A servo motor with a plain shaft drives a planetary gearbox. This part joins the motor to the first sun gear and must let the motor slide off for service.

Stations are from the part's front end:

- Sun gear: a shank 10.03 mm across with two flats 8.5 mm apart, 6 mm long, pressed in from the front.
- A hub with a 21.5 mm bore surrounds the part up to 10 mm.
- Ball bearing 20 × 32 × 7 mm, from 13 to 20 mm; its inner ring must be held both ways.
- Motor shaft: 14 h6, plain, entering from the rear as far as 9 mm.
- A clamping collar, 16 mm bore and 10 mm wide, sits from 23 to 33 mm. A 2.5 mm pin points inward from it at 28 mm and must keep it from turning or sliding off when the motor is out.

Torque is 1.91 N m at peak, at 3,000 rpm. The yearly quantity is 4,000.

The rear end has to grip a plain shaft and let it go again, so it is a thin sleeve that the collar squeezes. Its outside is 15.98 mm and its bore 14 mm, a 1 mm wall. A cut 1.5 mm wide and 12 mm deep splits it on both sides, 2 mm beyond the collar, so the halves close easily. Over about 410 mm² of contact, 1.91 N m needs only 1,910 / (0.1 × 7 × 410) = 7 MPa.

A 2.8 mm hole on one slit takes the collar's pin loosely, so it locates the collar without hindering the clamp.

The bearing seat is 20.01 mm, between a 23 mm shoulder behind and a snap-ring groove in front. The nose is 18 mm, well clear of the hub. The sun's hole is broached with two flats and opens into the motor bore.

C45 turned from bar suits these low stresses.

The model, in FreeCAD:

```python
"""Input shaft."""

import math

import FreeCAD as App
import Part
from FreeCAD import Vector

BEARING_FIT = 0.01
MOTOR_AT = 100
PLUG_AT = 89
INPUT_BRG = (20, 32, 7)  # 6804
INPUT_BRG_AT = 74
INPUT_BRG_END = INPUT_BRG_AT + INPUT_BRG[2]
INNER_SNAP = (19.2, 1.3, 1.2)
SHANK_D = 10
SHANK_FLATS = 8.5
INPUT_AT, SLEEVE_D, COLLAR_D, COLLAR_W = 61, 16, 34, 10
COLLAR_AT, COLLAR_END = PLUG_AT - COLLAR_W / 2, PLUG_AT + COLLAR_W / 2
SLIT_W = 1.5
SLIT_L = 12
SLEEVE_HOLE = 2.8
MOTOR_SHAFT_D = 14
MOTOR_SHAFT_L = 30
ROTOR_AT = MOTOR_AT - MOTOR_SHAFT_L


def stepped(start, rows, edge=0.4):
    """A stepped shaft from the station start; rows are (diameter, end station). Every open edge gets a lead-in chamfer."""
    origin, points = start, []
    for k, (d, end) in enumerate(rows):
        for z, other, inward in ((start, k - 1, 1), (end, k + 1, -1)):
            rise = (d - rows[other][0]) / 2 if 0 <= other < len(rows) else edge + 1
            c = rise if rise < 0.55 else min(edge, rise - 0.45, end - start - 0.5)
            points += [(d - 2 * c, z - origin), (d, z + inward * c - origin)][::inward] if c > 0 else [(d, z - origin)]
        start = end
    return [p for p, q in zip(points, [(0, 0)] + points) if math.dist(p, q) > 1e-6]


INPUT_SHAFT = stepped(INPUT_AT, [(18, ROTOR_AT), (INPUT_BRG[0] + BEARING_FIT, INPUT_BRG_END), (23, COLLAR_AT), (SLEEVE_D - 0.02, COLLAR_END)], 0.3)
INPUT_BORE = [(MOTOR_SHAFT_D, ROTOR_AT - 1 - INPUT_AT), (MOTOR_SHAFT_D, COLLAR_END - 0.3 - INPUT_AT), (MOTOR_SHAFT_D + 0.6, COLLAR_END - INPUT_AT)]
INPUT_GROOVE = (INNER_SNAP[0], INPUT_BRG_AT - INNER_SNAP[1] - INPUT_AT, INPUT_BRG_AT - INPUT_AT)


def half_section(outside, inside=None):
    """What lies between two turned outlines, or between one and the axis."""
    inside = inside or [(0, outside[0][1]), (0, outside[-1][1])]
    points = [Vector(d / 2, 0, z) for d, z in outside + inside[::-1]]
    return Part.Face(Part.makePolygon(points + points[:1]))


def band(d, z0, z1, other_d):
    return half_section([(max(d, other_d), z0), (max(d, other_d), z1)], [(min(d, other_d), z0), (min(d, other_d), z1)])


def two_flats():
    r, y = SHANK_D / 2, SHANK_FLATS / 2
    x = math.sqrt(r**2 - y**2)
    a, b, c, d = Vector(x, -y, 0), Vector(x, y, 0), Vector(-x, y, 0), Vector(-x, -y, 0)
    return Part.Face(Part.Wire([
        Part.Arc(a, Vector(r, 0, 0), b).toShape(),
        Part.LineSegment(b, c).toShape(),
        Part.Arc(c, Vector(-r, 0, 0), d).toShape(),
        Part.LineSegment(d, a).toShape(),
    ]))


def turned(section):
    return section.revolve(Vector(0, 0, 0), Vector(0, 0, 1), 360)


shaft = turned(half_section(INPUT_SHAFT))
for section in (half_section(INPUT_BORE), band(*INPUT_GROOVE, 30)):
    shaft = shaft.cut(turned(section))
shaft = shaft.cut(two_flats().extrude(Vector(0, 0, ROTOR_AT - INPUT_AT)))

slit = Part.makeBox(COLLAR_D, SLIT_W, 2 * SLIT_L, Vector(-COLLAR_D / 2, -SLIT_W / 2, COLLAR_END - INPUT_AT - SLIT_L))
shaft = shaft.cut(slit)

sleeve_hole = Part.makeCylinder(SLEEVE_HOLE / 2, SLEEVE_D, Vector(0, 0, PLUG_AT - INPUT_AT), Vector(1, 0, 0))
shaft = shaft.cut(sleeve_hole)

result = shaft.removeSplitter()
Part.show(result)
```
